An air piston locks a robot's tool coupling by pushing six steel balls outwards. This part sits on the piston's rod and moves them. Datum: the wrist axis and the coupling face, z up, mm.
- Rod: Ø15.9 (nominal 16), end at z -10 when locked and chamfered 0.5 wide by 1.2 long, M8 thread in it for a cap screw from below.
- Balls: Ø14, centres at z -14; radius 23.5 locked, 19.9 released.
- The balls bear outwards on a 52° cone in the tool, which pulls the tool up.
- Release stroke: 11 up. The rod may also run 2 below the locked place.
- Guide bore round it: Ø36. Free room from its floor at z 7 down to z -34.
- Piston force: 716 N at 4.5 bar, 1,097 N at 6.9 bar. At least 2,400 N of clamping is needed at 4.5 bar and 3,250 N at 6 bar, with greased friction of 0.1.
- With no air, the hanging tool must stay on.
- 50 a year.

Clamping sets the upper taper. At 11°, with friction 0.1, the gain through balls and cone is tan 46.3° / tan 16.7° = 3.5, so 716 N becomes 2,500 N, and the 954 N at 6 bar become 3,320 N.

That taper is too steep to hold by friction. Below it I turn a waist of radius 15.95 and a ridge of 16.35 with a 12° reverse face. Without air the cam backs off 2.1 mm and the balls settle in the waist. To leave, they must climb 0.26 mm against the tool's weight.

Under the ridge a 45° entry taper throws the balls out quickly. The nose has radius 12.9, which lets them back to 19.9.

At 6.9 bar each ball presses with up to 1,097 / 6 / sin 11° = 958 N on a tiny spot. So the part is bearing steel, turned, hardened and ground. A 3 mm socket centres it on the rod, and the M8 head sinks 10 mm into the nose. The bottom corners of the socket and of the head's counterbore have 0.5 mm fillets.

The part in build123d (millimetres):

```python
"""Cam."""

import math
from build123d import *

DOWN = (Align.CENTER, Align.CENTER, Align.MAX)


def polar(radius, angle):
    return radius * math.cos(math.radians(angle)), radius * math.sin(math.radians(angle))


def tan(angle):
    return math.tan(math.radians(angle))


CLEAR = {2: 2.4, 2.5: 2.9, 3: 3.4, 4: 4.5, 5: 5.5, 6: 6.6, 8: 8.7}
LEAD = 0.5  # lead-in chamfer
HARD_FILLET = 0.5  # inside corners of hardened pieces
ROD_D = 16
BALL_D, BALL_R, BALL_Z, BALL_TRAVEL = 14, 23.5, -14, 3.6
CAM_TOP = -7
CAM_END = -27
CAM_SOCKET = 3
CAM_SINK = 10
CAM_SINK_D = 14
LOCK_TAPER, ENTRY_TAPER = 11, 45
WAIST_R, RIDGE_R, RIDGE_L, REVERSE_TAPER = 15.95, 16.35, 0.4, 12  # without air the balls settle in the waist, and their load keeps the cam there
NOSE_R = BALL_R - BALL_TRAVEL - BALL_D / 2
CONTACT_R, CONTACT_Z = BALL_R - polar(BALL_D / 2, LOCK_TAPER)[0], BALL_Z + polar(BALL_D / 2, LOCK_TAPER)[1]
WAIST_Z = CONTACT_Z - (CONTACT_R - WAIST_R) / tan(LOCK_TAPER)
RIDGE_Z = WAIST_Z - (RIDGE_R - WAIST_R) / tan(REVERSE_TAPER)
CAM_FLANK = [(NOSE_R, CAM_END), (NOSE_R, RIDGE_Z - RIDGE_L - (RIDGE_R - NOSE_R) / tan(ENTRY_TAPER)), (RIDGE_R, RIDGE_Z - RIDGE_L), (RIDGE_R, RIDGE_Z),
             (WAIST_R, WAIST_Z), (WAIST_R + (CAM_TOP - WAIST_Z) * tan(LOCK_TAPER), CAM_TOP)]


def bored(d, depth):
    """A flat-bottomed hole down from the current locations."""
    Cylinder(d / 2, depth, align=DOWN, mode=Mode.SUBTRACT)


def lead_in(d, size=LEAD):
    Cone(d / 2, d / 2 + size, size, align=DOWN, mode=Mode.SUBTRACT)


def circles(part, radius, z):
    return part.edges().filter_by(GeomType.CIRCLE).filter_by(lambda edge: math.dist((edge.radius, edge.arc_center.Z), (radius, z)) < 0.01)


def section(points):
    """The half section (radius, height) of a turned piece."""
    with BuildSketch(Plane.XZ) as half:
        with BuildLine():
            Polyline(points, close=True)
        make_face()
    return half.sketch


def under(points, z):
    return [Location((x, y, z), (180, 0, 0)) for x, y in points]


with BuildPart() as cam:
    revolve(section([(0, CAM_END), *CAM_FLANK, (0, CAM_TOP)]), Axis.Z)
    with Locations((0, 0, CAM_TOP)):
        bored(ROD_D, CAM_SOCKET)
        lead_in(ROD_D)
    with Locations(*under([(0, 0)], CAM_END)):
        CounterBoreHole(CLEAR[8] / 2, CAM_SINK_D / 2, CAM_SINK)
    fillet(circles(cam, ROD_D / 2, CAM_TOP - CAM_SOCKET) + circles(cam, CAM_SINK_D / 2, CAM_END + CAM_SINK), HARD_FILLET)

result = cam.part
```
